On each side of a small toy rover, a beam reaches back from the controller to steady the idler wheel's mounting. Measured along it from its first hole position, pins from the controller enter at 8 and 16 mm, and a pin from the wheel's mounting enters from the other side at 80 mm. The builder may use every 8 mm position between 0 and 80 in other models. Pins are 4.8 mm thick, with ribs to 5.0; a 6.0 x 1.3 mm collar lies half on each side of the joint, and sprung lips 5.5 mm across must click in at the far face. The neighbours' faces are 8.2 mm apart. A parallel beam's edge runs 4.3 mm above the line of holes. In a hard landing the wheel pushes up with 4.8 N at 80 mm. Indoor use, assembled by hand; 200,000 a year.

Positions from 0 to 80 mm at 8 mm pitch mean eleven holes. ABS, injection moulded, gives them all in one shot from a plain two-plate mould.

The beam is 7.8 mm thick, for 0.2 mm of play on each side, and 7.4 mm wide, which clears the beam above by 0.6 mm. The holes are 4.9 mm, free for the shank but tight on the pins' ribs. Counterbores on both faces take a collar on one side and the lips on the other. They are only 0.6 mm deep, because the rim round them must fill, and it is little over 0.5 mm thick along the beam's edges and only 0.4 mm beside the pockets.

If this beam carries the landing alone, 4.8 N at 64 mm from the nearer controller pin gives 307 N mm. The section through a hole has a modulus of about 45 mm³, so the stress is 7 MPa, far below what ABS bears.

Hourglass pockets 3.2 mm deep from each face leave a 1.4 mm web between holes and keep the walls even.

The model, in build123d:

```python
"""Beam 11."""

import functools
import math
from build123d import *

U = 8  # hole pitch
DRAFT = 0.6
SLOPE = math.tan(math.radians(DRAFT))
BEAM_W, BEAM_T = 7.4, 7.8
BORE, BORE_LEAD, CBORE_FLOOR, CBORE = 4.9, 1, 6.2, 6.26
CBORE_DEPTH = 0.6  # 0.8 leaves too deep a thin rim to fill
EYE = 7.05  # the ring round a hole
POCKET_W, POCKET_DEPTH = 5.3, 3.2  # hourglass pockets between the holes


def outline(*points, radius=0):
    with BuildSketch(mode=Mode.PRIVATE) as sketch:
        Polygon(*points, align=None)
        if radius:
            fillet(sketch.vertices(), radius)
    return sketch.sketch


def turned(*points):
    """A closed half section (radius, z), ready to revolve about Z."""
    return Plane.XZ * outline(*points)


def drafted(sketch, z0, z1, angle=DRAFT, edge=0):
    """A sketch drawn from z0 to z1, narrowing toward z1, where its edge may be rounded."""
    with BuildPart(mode=Mode.PRIVATE) as body:
        extrude(sketch, amount=abs(z1 - z0), dir=(0, 0, 1))
        if angle:
            draft(body.faces().filter_by(Plane.XY, reverse=True), Plane.XY, angle)
        if edge:
            fillet(body.faces().filter_by(Plane.XY).sort_by(Axis.Z)[-1].edges(), edge)
    return Pos(0, 0, z0) * (body.part if z1 > z0 else body.part.mirror(Plane.XY))


@functools.cache
def pin_hole():
    """A pin hole along Z with its two counterbores."""
    face, floor = BEAM_T / 2, BEAM_T / 2 - CBORE_DEPTH
    upper = [(BORE / 2 + (floor - BORE_LEAD) * SLOPE, floor - BORE_LEAD), (BORE / 2 + 0.1, floor), (CBORE_FLOOR / 2, floor), (CBORE / 2, face), (0, face)]
    with BuildPart(mode=Mode.PRIVATE) as hole:
        revolve(turned(*[(r, -z) for r, z in upper[::-1]], (BORE / 2, 0), *upper))
    return hole.part


@functools.cache
def pocket():
    """The hourglass pocket between two holes, sunk from the face at z = 0."""
    with BuildSketch(mode=Mode.PRIVATE) as shape:
        Rectangle(U / 2 + 1, POCKET_W)
        with Locations((-U / 2, 0), (U / 2, 0)):
            Circle(EYE / 2, mode=Mode.SUBTRACT)
        fillet(shape.vertices(), 0.3)
    return drafted(shape.sketch, 0, -POCKET_DEPTH)


def on_both_faces(places, z=0):
    """Locations on the upper and the lower face of a beam, for places (x, y, angle)."""
    return [Pos(x, y, z) * Rot(0, 0, angle) * Rot(flip, 0, 0) * Pos(0, 0, BEAM_T / 2) for x, y, angle in places for flip in (0, 180)]


holes = 11

with BuildPart() as part:
    with BuildSketch():
        with Locations(((holes - 1) * U / 2, 0)):
            SlotCenterToCenter((holes - 1) * U, BEAM_W)
    extrude(amount=BEAM_T / 2, both=True, taper=DRAFT)
    with Locations([(k * U, 0) for k in range(holes)]):
        add(pin_hole(), mode=Mode.SUBTRACT)
    with Locations(on_both_faces([((k + 0.5) * U, 0, 0) for k in range(holes - 1)])):
        add(pocket(), mode=Mode.SUBTRACT)

result = part.part
```
